A drone's flight controller rides on four soft dampers, and this plate joins the two. Take the plate's centre as datum. The damper necks are 6 mm across, at (±25.5, ±41) mm, and grip a plate 1.6 mm thick. The controller is 50 x 81.5 mm with corners of 7 mm radius, lies centred on top, and is held by a bonded pad 20 x 50 mm with its long side along y. A fixed plate lies 6 mm below. The sprung mass should be about 56 g, this plate included, and must move as one rigid body, since the sensors are in the controller. The plate must unbutton by hand for repairs. We build ten a year.

Everything here moves with the sensors, so the plate should be stiff and light. Bare FR4 of 1.6 mm suits the damper necks and is routed without tooling.

The body, 42 x 68 mm, is smaller than the controller, since only the pad's area has to be backed. Ears with a radius of 6 mm carry the 6 mm damper holes out to the controller's corners, with 3 mm of board round each hole. That is enough for about 14 g a damper, and lets the plate be pulled off its dampers by hand.

Six triangular vents flank a middle strip about 19 mm wide, which backs nearly all of the pad. Two slots of 18 x 3.5 mm lie at y = ±29, beyond the pad's ends at ±25. Radii of 5 mm join ears and body.

The part in CadQuery (millimetres):

```python
"""Cradle plate."""

import math
import cadquery as cq

SIDES = (1, -1)
PLATE_T = 1.6
MOUNT_T = PLATE_T
DAMPER_X, DAMPER_Y, DAMPER_HOLE = 25.5, 41, 6
CRADLE_BODY, CRADLE_EAR = (42, 68), 6
EAR_ROOT, EAR_BLEND = (14, 26), 5
CRADLE_SLOT_Y, CRADLE_SLOT = 29, (18, 3.5)
CRADLE_VENT_X, CRADLE_VENT_PITCH, CRADLE_VENT_R, CRADLE_VENT_CORNER = 14.5, 14, 6.5, 1.3
DAMPERS = [(sx * DAMPER_X, sy * DAMPER_Y) for sx in SIDES for sy in SIDES]


def eared_plate(body, ear):
    """A mount plate's blank: a body with an ear for each damper."""
    plate = cq.Workplane("XY").rect(*body).extrude(MOUNT_T)
    for x, y in DAMPERS:
        root = (math.copysign(EAR_ROOT[0], x), math.copysign(EAR_ROOT[1], y))
        dx, dy = x - root[0], y - root[1]
        plate = plate.union(
            cq.Workplane("XY")
            .transformed(
                offset=((root[0] + x) / 2, (root[1] + y) / 2, 0),
                rotate=(0, 0, math.degrees(math.atan2(dy, dx))),
            )
            .slot2D(math.hypot(dx, dy) + 2 * ear, 2 * ear)
            .extrude(MOUNT_T)
        )
    return (
        plate.edges("|Z")
        .filter(
            lambda e: abs(abs(e.Center().x) - body[0] / 2) < 0.01
            or abs(abs(e.Center().y) - body[1] / 2) < 0.01
        )
        .fillet(EAR_BLEND)
    )


# the vents that point to +X, then their mirror images
vents = (
    cq.Workplane("XY")
    .pushPoints(
        [
            (CRADLE_VENT_X - CRADLE_VENT_R / 4, 0),
            (-CRADLE_VENT_X - CRADLE_VENT_R / 4, CRADLE_VENT_PITCH),
            (-CRADLE_VENT_X - CRADLE_VENT_R / 4, -CRADLE_VENT_PITCH),
        ]
    )
    .polygon(3, 2 * CRADLE_VENT_R)
    .extrude(MOUNT_T)
    .edges("|Z")
    .fillet(CRADLE_VENT_CORNER)
    .mirror("YZ", union=True)
)

slots = (
    cq.Workplane("XY")
    .rarray(1, 2 * CRADLE_SLOT_Y, 1, 2)
    .slot2D(*CRADLE_SLOT)
    .extrude(MOUNT_T)
)

holes = cq.Workplane("XY").pushPoints(DAMPERS).circle(DAMPER_HOLE / 2).extrude(MOUNT_T)

result = eared_plate(CRADLE_BODY, CRADLE_EAR).cut(vents).cut(slots).cut(holes)
```
